This housing section stands between two poles of a three-pole rotary switch, 100 A at 690 V. It closes one pole's chamber and opens the next. Measure from the shaft's axis, midway between the poles: x across, y up, z along the shaft. The poles lie at z = ±18.75 mm.

- Shaft: a 21.5 mm neck runs here. Its 26 mm drums begin at z = -5.75 and 8.25.
- Blades: 26 mm radius, under 10 mm thick outside the drum. They turn from level to upright, where they must be seen.
- Contacts: two copper bars, 3 mm thick, lie in the pole at +18.75 and must be clamped.
- Tie rods: M4, earthed, at (33, 8) and (-33, -8). The bars pass 5 mm from their axes. Creepage is at least 10 mm.
- Arc chutes: 25.8 mm wide, pushed in at upper right and lower left, with notched tongues.

It works at 40 °C in a closed cabinet. We need 100,000 a year.

The section has to insulate, carry the shaft and stand beside an arc, so I use BMC, a glass-filled thermoset. It is compression moulded along the shaft. Every opening faces a joint, so no slides are needed.

A 3 mm web parts the poles. Its bore is 21.65 mm at the middle, and the bearing is 13.4 mm long. Round hoods continue from it and cover the drums as far as the windows.

The bar seats are 2.8 mm deep. The 3 mm bars therefore stand 0.2 mm proud, and the tie rods clamp them with the housing.

A 7.4 mm spigot, 9 mm long, sheathes each rod across the joint. From bar to rod the path is 1.3 + 9 + 1.1 = 11.4 mm.

Each window is shared with the next section and is 11 mm wide, enough for the blades to stand up through it. The chute openings are 26.3 mm wide, which leaves 0.25 mm a side. Small ramps stand 0.8 mm into the notches of the tongues and hold the chutes.

The part in CadQuery (millimetres):

```python
"""Middle section."""

from math import radians, tan
import cadquery as cq

PITCH = 37.5
DRAFT = 0.6
SLOPE = tan(radians(DRAFT))
PLAY = 0.15  # a side, at seats
RUN = 0.3  # at running fits
BAR_W, BAR_T, BAR_IN, BAR_OUT = 15, 3, 17, 58.5  # 2.2 A a mm2, 3.2 at the notch; at 0, two breaks of 11 in each pole
HORN = [(24, 13.5), (BAR_IN, -1)]  # the blades' tips leave this edge last, and it leads the arc up to the first plate
NOTCH_FLOOR, HEEL_W, HEEL_END = 3, 6, -13.5  # notch and heel key the bar in the wall against the lug bolt's torque
NIP = 0.2  # a bar stands this proud of its seat, so the tie rods clamp it
BODY_W = 78
BODY_H = 36
BODY_R = 2
WALL = 2.5
WEB = 3  # wall between two poles
SEAT_SIDE, LID_SIDE = (PITCH + BAR_T) / 2 - NIP, (PITCH - BAR_T) / 2  # from a web to the two joints
ROOM = 27  # half width of a contact chamber
CATCH_W, CATCH_H, CATCH_AT = 2, 0.8, -4  # ramp that stands in the notch of a chute's tongue
CATCH_LEAD, CATCH_BACK = 4, 0.6  # about 5 N pushes a chute in, 20 N pulls it out; the tongue is strained 1%
POCKET_W, POCKET_H = 4, 12  # cores the side wall under a bar
WINDOW_W, WINDOW_END, WINDOW_R = 11, -27.5, 1.5
HOOD_R = 19  # round bosses that cover the shaft on both sides of a window
MOUTH_W, MOUTH_AT, LEDGE = 26.3, 8, 13.5  # opening and seat of a chute
RELIEF_W, RELIEF = 27.3, (18, 32)  # lets the staked tabs of the lowest plates into the opening
ROD_AT = (33, 8)
ROD_D = 4
SPIGOT_D, SPIGOT_L = 7.4, 9  # sheathes a rod across each joint: 11 of creepage
DRUM_D = 26
JOURNAL_D = 21.5
DRUM_BACK = -10.5
DRUM_MOUTH = 13
CHUTE_W = 25.8
FIBRE = 1.5
CHUTE_IN = CHUTE_W - 2 * FIBRE
TONGUE_BACK = ROOM - 2 * PLAY
TONGUE_W = 4.5
TONGUE_ROOT = 9


def drafted(sketch, z0, z1, angle=DRAFT):
    """A sketch drawn out from z0 to z1, narrowing by the mould's draft."""
    return cq.Workplane("XY", origin=(0, 0, z0)).placeSketch(sketch).extrude(z1 - z0, taper=angle)


def pin(d, z0, z1, slope=SLOPE):
    """A round that is d across at z0 and narrows toward z1."""
    length = abs(z1 - z0)
    cone = cq.Solid.makeCone(d / 2, d / 2 - slope * length, length, cq.Vector(0, 0, z0), cq.Vector(0, 0, z1 - z0))
    return cq.Workplane("XY", obj=cone)


def span(x0, x1, y0, y1):
    """A rectangle by its sides."""
    return cq.Sketch().push([((x0 + x1) / 2, (y0 + y1) / 2)]).rect(x1 - x0, y1 - y0).reset()


def rounded(w, h, r):
    """A centred rectangle with round corners."""
    return cq.Sketch().rect(w, h).vertices().fillet(r).reset()


def both_sides(part):
    """Housing and shaft are the same after half a turn."""
    return part.union(part.rotate((0, 0, 0), (0, 0, 1), 180))


def at_rods(part):
    """A part on the axes of both tie rods."""
    return both_sides(part.translate((ROD_AT[0], ROD_AT[1], 0)))


def block(length, bore):
    """Housing from the middle of a web to a joint or end face, with the shaft's bore and the rods' holes."""
    return (
        drafted(rounded(BODY_W, BODY_H, BODY_R), 0, length)
        .cut(pin(bore, 0, length, -SLOPE))
        .cut(at_rods(pin(ROD_D + RUN, 0, length, -SLOPE)))
    )


def shell(length, bore):
    """A block, hollowed down to the web."""
    rooms = (
        cq.Sketch()
        .rect(2 * ROOM, BODY_H - 2 * WALL)
        .push([(ROD_AT[0], -POCKET_H / 2), (-ROD_AT[0], POCKET_H / 2)])
        .rect(POCKET_W, POCKET_H)
        .reset()
        .vertices()
        .fillet(1)
        .reset()
    )
    return block(length, bore).cut(drafted(rooms, length, WEB / 2))


def hood(bore, bearing_l):
    """Stands on the web: a bearing, then a cover round the drum as far as the window."""
    top = (PITCH - WINDOW_W) / 2
    # blunts the corner under the outer wall
    corners = both_sides(drafted(span(-DRUM_D / 2, 0, HOOD_R / 2, HOOD_R), 0, top))
    boss = (
        pin(2 * HOOD_R, 0, top)
        .union(corners)
        .intersect(drafted(cq.Sketch().rect(BODY_W, BODY_H - 1), 0, top))
        .cut(pin(bore, 0, top, -SLOPE))
    )
    if bearing_l:
        boss = boss.cut(pin(DRUM_D + 2 * RUN, bearing_l, top, -SLOPE))
    return boss


def catch():
    """Bends a chute's tongue aside as it goes in, then stands in its notch."""
    low, top = (PITCH - MOUTH_W) / 2, (PITCH - CHUTE_W) / 2 + CATCH_H
    foot = span(ROOM - CATCH_W, ROOM + 1, CATCH_AT - CATCH_BACK, CATCH_AT + CATCH_LEAD)
    # both slopes run on past the foot
    front, back, end = CATCH_AT + 2 * CATCH_LEAD, CATCH_AT - 2 * CATCH_BACK, top - 2 * (top - low)
    ramp = (
        cq.Workplane("YZ")
        .polyline([(back, -1), (front, -1), (front, end), (CATCH_AT, top), (back, end)])
        .close()
        .extrude(BODY_W / 2)
    )
    return drafted(foot, 0, top + 1).intersect(ramp)


def tongue_guide():
    """Leads a chute's tongue in along the side wall, and keeps it from slipping sideways off its catch."""
    root, face = HOOD_R - WALL, TONGUE_BACK - TONGUE_W - RUN - PLAY
    rib = cq.Sketch().polygon([(root, CATCH_AT), (face, CATCH_AT), (face, 0), (root, TONGUE_ROOT), (root, CATCH_AT)])
    return drafted(rib, 0, (PITCH - CHUTE_IN) / 2 + CATCH_H)


def half_chamber(length, bore, bearing_l):
    """A shell with its hood and its share of the two windows and the two chute seats."""
    window = (
        drafted(span(WINDOW_END, MOUTH_AT + 1, LEDGE, BODY_H), length, (PITCH - WINDOW_W) / 2)
        .faces("<Z")
        .edges("<X")
        .fillet(WINDOW_R)
    )
    body = shell(length, bore)
    for (x0, x1), width in (((MOUTH_AT, BODY_W), MOUTH_W), (RELIEF, RELIEF_W)):
        floor = (PITCH - width) / 2
        ledges = drafted(rounded(BODY_W + 1, 2 * LEDGE, 3), length, floor, -DRAFT)
        mouth = drafted(span(x0, x1, ROD_AT[1], BODY_H), length, floor).cut(ledges)
        body = body.cut(both_sides(mouth))
    return (
        body.cut(both_sides(window))
        .union(both_sides(catch()))
        .union(both_sides(tongue_guide()))
        .union(hood(bore, bearing_l))
    )


def seat_half(bore, bearing_l):
    """The half chamber that takes the two fixed contacts and carries the spigots."""
    seat = cq.Sketch().face(contact_outline().offset2D(PLAY)[0])
    return (
        half_chamber(SEAT_SIDE, bore, bearing_l)
        .cut(both_sides(drafted(seat, SEAT_SIDE, SEAT_SIDE + NIP - BAR_T, 0)))
        .union(at_rods(pin(SPIGOT_D, SEAT_SIDE, SEAT_SIDE + SPIGOT_L)))
        .cut(at_rods(pin(ROD_D + RUN + 2 * SLOPE * SEAT_SIDE, SEAT_SIDE, SEAT_SIDE + SPIGOT_L, -SLOPE)))
    )


def lid_half():
    """The half chamber that shuts a pole, with sockets for the spigots; it opens toward -z."""
    return (
        half_chamber(LID_SIDE, JOURNAL_D + PLAY, PITCH / 2 - DRUM_MOUTH - RUN)
        .cut(at_rods(pin(SPIGOT_D + 2 * PLAY, LID_SIDE, LID_SIDE - SPIGOT_L - RUN)))
        .mirror("XY")
    )


def contact_outline():
    edge, wall = BAR_W / 2, ROOM - PLAY
    heel_in, heel_out = ROD_AT[0] - HEEL_W / 2, ROD_AT[0] + HEEL_W / 2
    points = [
        *HORN, (BAR_IN, -edge),
        (heel_in, -edge), (heel_in, HEEL_END), (heel_out, HEEL_END), (heel_out, -edge),
        (BAR_OUT, -edge), (BAR_OUT, edge), (BODY_W / 2, edge),
        (BODY_W / 2, NOTCH_FLOOR), (wall, NOTCH_FLOOR), (wall, HORN[0][1]),
    ]
    bar = cq.Wire.makePolygon([cq.Vector(x, y, 0) for x, y in points], close=True)
    return bar.fillet2D(BAR_T / 2, bar.Vertices())


section = lid_half().union(seat_half(JOURNAL_D + PLAY, PITCH / 2 + DRUM_BACK - RUN))

result = section
```
